- Gives thread to the end of a hollow rail in a glazed sliding door leaf, so that one stile can be unscrewed and the glass slid in from the side.
- Datum: the centre of the rail's open end. The rail is 304 tube, 50 × 30 mm outside with 2 mm walls, and 2 mm radii inside.
- The stile must lie flat on the rail's end. Its 1.5 mm wall has holes for two M6 × 10 screws, 10 mm to each side of the centre along the 50 mm.
- The rail is empty behind, so screws may run through.
- Load on the joint: up to 300 N across the leaf from a shoulder push, and half the weight of a 13 kg pane.
- The stile may come off again when glass is replaced.
- Hidden once assembled; indoor air.
- 800 a year.

An open tube has no metal at its end to tap, so a block must fill it. I laser cut it from 6 mm 304 plate, which can be welded into the stainless rail.

The outline is 45.6 × 25.6 mm with 2 mm corners. It follows the bore with 0.2 mm free all round, enough to push it in and little enough to weld across. It sits level with the rail's end, and the weld is dressed flush so that the stile lies flat.

The thickness comes from the thread. Six millimetres gives an M6 screw one diameter of engagement. The screw passes 1.5 mm of stile and comes out 2.5 mm behind the plug, where there is room.

The two M6 holes, 20 mm apart, are tapped after welding, so that heat and spatter do not spoil the threads. Shared between them, the 300 N push is 150 N a screw.

CAD program (FreeCAD, mm):

```python
"""Rail plug. Welded into a rail's end, dressed flush and tapped for the screwed stile.

z = 0 is the inner face, 6 mm inside the rail; z = 6 is level with the rail's open end.
"""

import FreeCAD as App
import Part
from FreeCAD import Vector

TUBE_R = 4
LEAF_T = 30
LEAF_RAIL_H = 50
LEAF_RAIL_WALL = 2
RAIL_PLUG_T = 6
RAIL_PLUG_PLAY = 0.4
STILE_SCREW_PITCH = 20

inset = 2 * LEAF_RAIL_WALL + RAIL_PLUG_PLAY
length = LEAF_RAIL_H - inset
width = LEAF_T - inset

plug = Part.makeBox(length, width, RAIL_PLUG_T, Vector(-length / 2, -width / 2, 0))
corners = [e for e in plug.Edges if abs(e.CenterOfMass.z - RAIL_PLUG_T / 2) < 1e-6]
plug = plug.makeFillet(TUBE_R - LEAF_RAIL_WALL, corners)

for x in (-STILE_SCREW_PITCH / 2, STILE_SCREW_PITCH / 2):
    plug = plug.cut(Part.makeCylinder(3, RAIL_PLUG_T + 2, Vector(x, 0, -1)))  # M6

result = plug
Part.show(result)
```
